- Holds a captive screw that ties a mobile robot stand to a flush floor anchor. 400 a year; wet, dirty floors.
- Datum: underside of two parallel beams, 50 mm above the floor, midway across the 40 mm gap between them. Each beam has an 8 mm slot underneath, 40 mm from the datum, for M6 slot nuts. The beams' long edges are rounded to 4 mm.
- The screw is M12 × 90, worked from above. Under its head is a washer 24 mm across and 8 mm thick. A nut 18 mm across flats, locked on its thread below the block, stops against the block's underside and keeps the screw captive. Docked, its tip is up to 22 mm below the floor.
- A 16 mm spring under the washer lifts the screw by 34 mm for rolling. Docked, it needs 16 mm of length.
- An M12 × 1 proximity sensor must see the docked washer's rim from the side, across 1.5 mm.
- The screw pulls down with at most 3.1 kN.

The screw fixes the washer's seat: 90 − 22 − 8 − 50 = 10 mm above the datum. The block therefore has to reach up into the gap while it hangs from both beams, which makes it a tee. It is sawn 56 mm long from an extruded 6061-T6 section, then drilled, tumbled and anodised.

The web is 39.4 mm wide, so it slips into the gap with 0.3 mm each side. The flange is 104 mm wide and 8 mm thick, with four 6.6 mm holes under the slots. Half the pull, 1.55 kN, acts 20.3 mm from the web: 31,500 N mm / (56 × 8² / 6) = 53 MPa.

Three bores share one axis. A 26 mm well takes the washer, a 17 mm pocket goes 16 mm deeper for the spring, and a 13.5 mm hole passes the screw. The washer bears on the ring between well and pocket.

The sensor's thread enters from one end, 7 mm above the seat. The web rises to 30 mm, which leaves metal all round that thread.

CAD program (FreeCAD, mm):

```python
"""Docking block."""

import FreeCAD as App
import Part
from FreeCAD import Vector

GRID = 40  # slot pitch of profile series 8
DECK = 130  # top of the beams, from the floor
LEG = 80  # height of the beams
DOCK_SCREW = (12, 90)
DOCK_ENGAGE = 22
DOCK_L, DOCK_W, DOCK_T, DOCK_H, DOCK_PLAY, DOCK_R = 56, 104, 8, 30, 0.6, 2  # a tee: its flange lies under both beams, its web between them
DOCK_FIXINGS = [(x, y) for x in (-16, 16) for y in (-GRID, GRID)]
DOCK_WASHER = (13.5, 24, 8)
DOCK_WELL, DOCK_POCKET, DOCK_POCKET_DEPTH = 26, 17, 16  # bores for the washer and the spring
PROX_D = 12
PROX_RISE = 7
CLEAR = {3: 3.4, 4: 4.5, 5: 5.5, 6: 6.6, 8: 9, 12: 13.5}
X = Vector(1, 0, 0)
Z = Vector(0, 0, 1)


def drill(part, places, d, depth, direction=Vector(0, 0, -1)):
    """Sinks holes into a part, from points along a direction."""
    return part.cut([Part.makeCylinder(d / 2, depth, place, direction) for place in places])


DOCK_SEAT = DOCK_SCREW[1] - DOCK_ENGAGE - DOCK_WASHER[2] - (DECK - LEG)
DOCK_SPRING_Z = DOCK_SEAT - DOCK_POCKET_DEPTH
PROX_SIDE = Vector(-DOCK_L / 2, 0, DOCK_SEAT + PROX_RISE)


def dock_section():
    x, flange, web = -DOCK_L / 2, DOCK_W / 2, (GRID - DOCK_PLAY) / 2
    corners = [
        (-flange, -DOCK_T), (flange, -DOCK_T), (flange, 0), (web, 0),
        (web, DOCK_H), (-web, DOCK_H), (-web, 0), (-flange, 0),
    ]
    points = [Vector(x, y, z) for y, z in corners]
    return Part.Face(Part.makePolygon(points + points[:1]))


top = Z * DOCK_H
block = dock_section().extrude(X * DOCK_L)
block = block.makeFillet(DOCK_R, [e for e in block.Edges if e.BoundBox.XLength > DOCK_L / 2])
block = drill(block, [top], DOCK_WELL, DOCK_H - DOCK_SEAT)
block = drill(block, [top], DOCK_POCKET, DOCK_H - DOCK_SPRING_Z)
block = drill(block, [top], CLEAR[DOCK_SCREW[0]], DOCK_H + DOCK_T)
block = drill(block, [Vector(x, y, 0) for x, y in DOCK_FIXINGS], CLEAR[6], DOCK_T)
block = drill(block, [PROX_SIDE], PROX_D, DOCK_L / 2, X)

result = block
Part.show(result)
```
